A router's control cabinet needs its front and both side walls.

Datum: front face, lower edge; y runs back, z up.
- A separate shell forms top, back and floor: 347.6 wide, 240 high, 138.8 deep. It fits between the side walls.
- Door: 297 x 195, centred at z 120, flush with the front, 1.5 mm of air all round. Everything inside is fitted through its opening.
- Both walls, y/z: 4 mm hinge pins at 8/203.5, held by other pieces.
- Left wall: M12 glands 36/40, 36/65, 36/100, 36/125; main switch 80/108, 6 mm shaft, M4 on a 36 square; 16 mm push button 80/48.
- Right wall: M12 glands 22/34, 22/62; M16 glands 50/34, 50/64; cable bush, hole 16, at 88/150; M3 screws 45/140.5, 45/179.5.
- Wood dust outside; a fan in the shell's back blows filtered air in. Contents of a few kilograms. 120 a year.

Front and side walls come from one blank of DC01 sheet, 1.2 mm thick, laser cut and bent twice into a U. All the openings are cut while the sheet is flat, so they cost no extra set-up, and two corners need no weld. At 120 a year no press tool would pay.

The U is 350.4 mm wide and 140 mm deep, which leaves 348 mm between the walls, 0.2 mm a side more than the shell needs. A U of 350 mm would leave 347.6 mm, exactly the shell's width: the shell would have no play, and jam if the U came out slightly narrow. With the play it slides in between the walls and can be welded along its edges. The inner bend radius equals the sheet's thickness.

The opening is 300 x 198 mm, the door plus 1.5 mm all round. It leaves a border of 25.2 mm at the sides and 21 mm above and below, which stiffens the front. The gap round the door has no seal: while the fan runs, filtered air flows out through it and holds the dust back.

Gland holes are 12.5 and 16.5 mm. The hinge pins pass 5 mm holes with play, because other pieces locate them. The switch's 10 mm hole clears its shaft.

The model, in build123d:

```python
"""Box front. The front with its window, and both side walls."""

from build123d import *

X, Y, Z = Vector(1, 0, 0), Vector(0, 1, 0), Vector(0, 0, 1)
SIDES = (-1, 1)


def grid(x, y, along_x, along_y):
    """The four corners of a hole pattern about x, y."""
    return [(x + i * along_x / 2, y + k * along_y / 2) for i in SIDES for k in SIDES]


BOX_W, BOX_D, BOX_H, SHEET, SHEET_R = 350.4, 140, 240, 1.2, 1.2  # the shell, 347.6 wide, has 0.2 of play a side between the walls
WINDOW_W = 300
WINDOW_H = 198
DOOR_GAP = 1.5
DOOR_H = WINDOW_H - 2 * DOOR_GAP
PIVOT_D = 4
PIVOT_Y = 8
PIVOT_Z = (BOX_H + DOOR_H) / 2 - 14
AUX_AT = (45, 160)
AUX_HOLES = [(-19.5, 0), (19.5, 0)]
SWITCH_AT = (80, 108)
SWITCH_BOLTS = grid(0, 0, 36, 36)
START_AT = (80, 48)
START_D = 16
GLAND_HOLE, POWER_GLAND_HOLE = 12.5, 16.5
GLANDS = {"Y left": (-1, 36, 125), "Y right": (-1, 36, 100), "X": (-1, 36, 65), "Z": (-1, 36, 40), "mains": (1, 22, 34), "speed": (1, 22, 62)}  # wall, y, z
POWER_GLANDS = {"spindle mains": (1, 50, 34), "inverter": (1, 50, 64)}
USB_AT, USB_HOLE = (88, 150), 16  # the lead's mini-B plug passes the hole, and a split bush closes round the lead
AUX_BOLTS = [(AUX_AT[0] + y, AUX_AT[1] + z) for z, y in AUX_HOLES]
WALL_HOLES = [(*where, GLAND_HOLE) for where in GLANDS.values()] + [(*where, POWER_GLAND_HOLE) for where in POWER_GLANDS.values()]
WALL_HOLES += [(-1, *SWITCH_AT, 10), (-1, *START_AT, START_D + 0.4)] + [(-1, SWITCH_AT[0] + y, SWITCH_AT[1] + z, 4.5) for y, z in SWITCH_BOLTS]
WALL_HOLES += [(1, *USB_AT, USB_HOLE)] + [(1, y, z, 3.4) for y, z in AUX_BOLTS] + [(s, PIVOT_Y, PIVOT_Z, PIVOT_D + 1) for s in SIDES]


def at(origin, z=Z, x=None):
    """A place: its origin, where its z axis points and, if that matters, its x axis."""
    z = Vector(z)
    return Location(Plane(Vector(origin), x_dir=x or (Y if abs(z.X) > 0.9 else X), z_dir=z))


def channel(width, depth, plane):
    """The section of a sheet bent to a U: its web lies on y = 0, its legs run to +y."""
    with BuildSketch(plane) as section:
        Rectangle(width, depth, align=(Align.CENTER, Align.MIN))
        with Locations((0, SHEET)):
            Rectangle(width - 2 * SHEET, depth, align=(Align.CENTER, Align.MIN), mode=Mode.SUBTRACT)
        fillet(section.vertices().group_by(Axis.Y)[1], SHEET_R)
        fillet(section.vertices().group_by(Axis.Y)[0], SHEET_R + SHEET)
    return section.sketch


with BuildPart() as piece:
    extrude(channel(BOX_W, BOX_D, Plane.XY), BOX_H)
    with BuildSketch(Plane.XZ):
        with Locations((0, BOX_H / 2)):
            RectangleRounded(WINDOW_W, WINDOW_H, 1)
    extrude(amount=-SHEET, mode=Mode.SUBTRACT)
    for side, y, z, size in WALL_HOLES:
        with Locations(at((side * BOX_W / 2, y, z), X * side)):
            Hole(size / 2, 2 * SHEET)

result = piece.part
```
